- Crosses the bottom of a bench machine between its two side frames and carries two of its four feet.
- Datum: the feet's top face, z = 0, and the machine's middle, y = 0.
- Frames: inner faces at y = -124 and 124, each with a 5.5 mm hole at z = 10 for an M5 x 12 screw. The frames are 4 mm thick and rely on this part for their spacing.
- Feet: rubber, 30 mm across, at y = -95 and 95. Their M5 screws reach 7.8 mm above z = 0.
- Room: a sheet-metal bed passes at z = 29.
- Load: the 45 kg machine set down on one foot, 440 N.
- Indoors, dry. Two per machine, 1,600 a year.

Strength hardly matters here. With 440 N on one foot, 29 mm from the frame, the moment is 440 x 29 x 219 / 248 = 11,300 N mm. A 20 mm square bar with a 5 mm hole through it has a section modulus of 1,000 mm3, so the stress is 11 MPa.

The threads settle the size. A 20 mm square puts its centre at the frames' holes, 10 mm above the feet, and leaves 7.5 mm of steel beside every M5 hole. Its flat underside seats the feet, which a round bar would not.

It is S235 bar, sawn, then milled at both ends to 248 mm, because that length spaces the frames. The end drillings are 15 mm deep and stop 11.5 mm short of the feet's holes. Those run right through, so they are easy to tap and clean. Zinc plating keeps off rust.

The model, in FreeCAD:

```python
"""Base bar. z runs along it, which is the machine's y, and y points down; the origin is the bar's middle, 10 mm above the feet's top face."""

import FreeCAD as App
import Part
from FreeCAD import Vector

SIDES = (-1, 1)  # front, rear
PITCH = {2: 0.4, 3: 0.5, 4: 0.7, 5: 0.8, 6: 1}  # metric coarse threads
INSIDE = 124
END_THREAD, END_DRILL = 11, 15  # depths of the M5 holes in the bar's ends
BAR = 20
FOOT_Y = 95


def end_holes(bar):
    """Drills and taps M5 into both ends of a bar that lies along z."""
    for side in SIDES:
        end, inward = Vector(0, 0, side * INSIDE), Vector(0, 0, -side)
        bar = bar.cut(Part.makeCylinder((5 - PITCH[5]) / 2, END_DRILL, end, inward))
        bar = bar.cut(Part.makeCylinder(5 / 2, END_THREAD, end, inward))
    return bar


bar = end_holes(Part.makeBox(BAR, BAR, 2 * INSIDE, Vector(-BAR / 2, -BAR / 2, -INSIDE)))
foot_holes = [
    Part.makeCylinder(2.5, BAR, Vector(0, 0, side * FOOT_Y), Vector(0, way, 0))
    for side in SIDES
    for way in (-1, 1)
]

result = bar.cut(foot_holes)
Part.show(result)
```
